A robot arm hangs under the middle of a steel box beam, and this part is the seat between them; 60 are needed a year. Measured from the arm's vertical axis, the arm's base is 360 mm square with a box reaching 229 mm to one side along the beam; it brings four M20 bolts from below on a 300 mm square, each standing 30 mm out, and has holes for two 12 mm pins 168 mm either side across the beam, while a 100 mm square motor centred 80 mm along the beam must lift out upward and a plug of 28 by 84 mm, long side across the beam, comes down on the axis. The beam's floor is 600 mm wide and 8 mm thick, with 630 mm between cross members and 52 mm down to the cladding, and the arm brings about 2.5 kN of weight, 3 kNm of tilt and 2.5 kNm of twist.

The seat has to be flat, threaded and joined to a thin beam floor, so it is a thick weldable plate: S235, plasma-cut to 560 x 440 x 50 mm. That leaves 80 mm of floor each side for the weld.

Only the area under the base is milled, a field of 480 x 380 mm, 2 mm deep. It covers the square and the box at 229 mm. The pin holes are cut in the same set-up as the face, 22 mm deep and 0.03 mm tight.

The remaining 48 mm takes the full 30 mm of each bolt, 1.5 diameters of thread in mild steel. Tilt toward a corner puts 3 kNm / 0.42 m = 7 kN on one bolt, little for M20.

One window serves motor and plug. It runs from 22 mm behind the axis to 137 mm in front and is 114 mm wide, so the motor passes with 7 mm at each side. Four 7 mm tooling holes lie outside the milled field.

The model, in CadQuery:

```python
"""Arm pad, drawn upside down: the beam's floor lies on z = 0 and the arm's side is on top. The arm's axis is x = y = 0, and x runs along the beam toward the motor."""

import cadquery as cq

MOTOR_WAY = ((-22, 137), 57)
PAD_L, PAD_W, PAD_T, PAD_FIELD, PAD_RECESS, PAD_DOWEL_DEPTH = 560, 440, 50, (480, 380), 2, 22
PAD_TOOLING = [(x, y) for x in (-262, 262) for y in (-150, 150)]
BASE_BOLTS = 300
BASE_DOWELS = 168
TOOLING_D = 7
DOWEL_GRIP = 0.03


def oblong(x, y, z, radius):
    """A block between two corners' coordinates, with rounded upright edges."""
    return (
        cq.Workplane("XY", origin=(x[0], y[0], z[0]))
        .box(x[1] - x[0], y[1] - y[0], z[1] - z[0], centered=False)
        .edges("|Z")
        .fillet(radius)
    )


def both(half):
    return -half, half


pad_blank = oblong(both(PAD_L / 2), both(PAD_W / 2), (0, PAD_T), 15)
motor_way = oblong(MOTOR_WAY[0], both(MOTOR_WAY[1]), (0, PAD_T), 10)
pad_field = oblong(both(PAD_FIELD[0] / 2), both(PAD_FIELD[1] / 2), (PAD_T - PAD_RECESS, PAD_T), 12)

result = (
    pad_blank.cut(motor_way)
    .cut(pad_field)
    .faces(">Z")
    .workplane(origin=(0, 0, PAD_T))
    .rarray(BASE_BOLTS, BASE_BOLTS, 2, 2)
    .hole(20)
    .faces(">Z")
    .workplane(offset=-PAD_RECESS, origin=(0, 0, PAD_T))
    .pushPoints([(0, y) for y in both(BASE_DOWELS)])
    .hole(12 - DOWEL_GRIP, PAD_DOWEL_DEPTH)
    .faces(">Z")
    .workplane(origin=(0, 0, PAD_T))
    .pushPoints(PAD_TOOLING)
    .hole(TOOLING_D)
)
```
